Two straps hold down the battery of a serving robot, and each also carries a fuse holder. Battery cases differ in height, and the strap has to serve them all.

Heights are from the face on which battery and strap both stand.
- Battery: up to 132 mm across in a 133 mm pocket, 153 to 172 mm high.
- On it lies a pressure shoe, 8 mm thick on 3.5 mm of squeezed foam. It has two dimples 64 mm apart, 3 mm deep, for the tips of M4x35 screws threaded to the head.
- Feet: M4 screws 77.5 mm either side of the middle, on tabs 24 mm wide.
- Each strap presses with up to 100 N.
- Fuse holder: 18 mm high, two M3 screws 34 mm apart across the battery.
- A scanner looks across at 219 mm; nothing may rise above that.
- 24 a year.

The tallest case with foam and shoe reaches 183.5 mm, so the hoop is 184 mm high inside. Two clamp screws take up the rest. On a 153 mm case their tips stand at 161.5 mm, and a 35 mm screw just reaches there through the crown, whose top is at 196 mm. With the fuse holder on it that makes 214 mm, and over the tallest case the screw heads reach 218 mm, both below the scanner's line.

The crown is 12 mm thick. At 50 N per screw, 36 mm from a leg, it sees 1,800 N mm, or about 4 MPa beside the insert. The M4 inserts go in from below against a 3 mm shoulder, so clamping pushes them home. Two M3 inserts on top hold the fuse holder.

The legs are 2.8 x 24 mm. I print the PETG hoop on its side, so that their pull runs along the layers and doesn't part them.

CAD program (build123d, mm):

```python
"""Battery strap, drawn on its side: y is up from the face it stands on, x runs across the battery, and z = 0 is the middle of its width."""

from build123d import *

M4_CLEAR = 4.5
M3_INSERT = 4.0
M4_INSERT = 5.6
PLAY = 0.4                                   # the hoop's inside is this much wider than the battery's pocket
FOAM_FITTED = 3.5
BATTERY = (197, 132, 160)
BATTERY_ROOM, BATTERY_TALLEST = (BATTERY[0] + 1, BATTERY[1] + 1), 172                # the clamp screws take cases from 153 high
SHOE = (80, 8)
CLAMP_SCREW = 32
STRAP_THICK, STRAP_WIDE, STRAP_FOOT, STRAP_FOOT_THICK, STRAP_CROWN = 3, 24, 16, 4, 12
BATTERY_STRAP_INSIDE = BATTERY_TALLEST + FOAM_FITTED + SHOE[1] + 0.5
FUSE_HOLDER = (44, 22, 18)
EAR = 6


def moved(spots, by):
    return [(x + by[0], y + by[1]) for x, y in spots]


def ears(size, at=(0, 0)):
    """The two screw ears of a boxed unit."""
    return moved([(0, size[1] / 2 + EAR), (0, -size[1] / 2 - EAR)], at)


def strap_feet(span):
    return [(side * (span / 2 + STRAP_THICK + STRAP_FOOT / 2), 0) for side in (1, -1)]


CLAMP_SCREWS = [(CLAMP_SCREW, 0), (-CLAMP_SCREW, 0)]
CUT = Mode.SUBTRACT
MIDDLE = [(0, 0)]
ACROSS_Y = Plane(origin=(0, 0, 0), x_dir=(1, 0, 0), z_dir=(0, -1, 0))      # sketch x, z; depth along -y


def block(wide, high, corner, z0, z1, at=MIDDLE, mode=Mode.ADD, plane=Plane.XY):
    """Rectangles with round corners, extruded from z0 to z1."""
    with BuildSketch(plane.offset(z0)) as outline:
        with Locations(*at):
            RectangleRounded(wide, high, corner) if corner else Rectangle(wide, high)
    extrude(outline.sketch, z1 - z0, dir=plane.z_dir, mode=mode)


def bosses(diameter, z0, z1, at=MIDDLE, mode=Mode.ADD, plane=Plane.XY):
    with BuildSketch(plane.offset(z0)) as outline:
        with Locations(*at):
            Circle(diameter / 2)
    extrude(outline.sketch, z1 - z0, dir=plane.z_dir, mode=mode)


def holes(diameter, z0, z1, at=MIDDLE, plane=Plane.XY):
    bosses(diameter, z0, z1, at, CUT, plane)


def strap(span, inside, crown=STRAP_THICK):
    """A printed hold-down over a unit of this span."""
    half = STRAP_WIDE / 2
    with BuildPart() as hoop:
        block(span + 2 * STRAP_THICK, inside + crown, 0, -half, half, [(0, (inside + crown) / 2)])
        fillet(hoop.edges().filter_by(Axis.Z).group_by(Axis.Y)[-1], STRAP_THICK + 2)
        block(span + 2 * (STRAP_THICK + STRAP_FOOT), STRAP_FOOT_THICK, 0, -half, half, [(0, STRAP_FOOT_THICK / 2)])
        block(span + PLAY, 2 * inside, 2, -half, half, mode=CUT)
        holes(M4_CLEAR, -STRAP_FOOT_THICK, 0, strap_feet(span), ACROSS_Y)
    return hoop.part


# two clamp screws, in inserts set from below, press a shoe on the battery; on top it carries a fuse holder
inside, top = BATTERY_STRAP_INSIDE, BATTERY_STRAP_INSIDE + STRAP_CROWN
with BuildPart() as hoop:
    add(strap(BATTERY_ROOM[1], inside, STRAP_CROWN))
    holes(M4_CLEAR, -top, -inside, CLAMP_SCREWS, ACROSS_Y)
    holes(M4_INSERT, 3 - top, -inside, CLAMP_SCREWS, ACROSS_Y)
    holes(M3_INSERT, -top, 6 - top, [(y, x) for x, y in ears(FUSE_HOLDER)], ACROSS_Y)

result = hoop.part
```
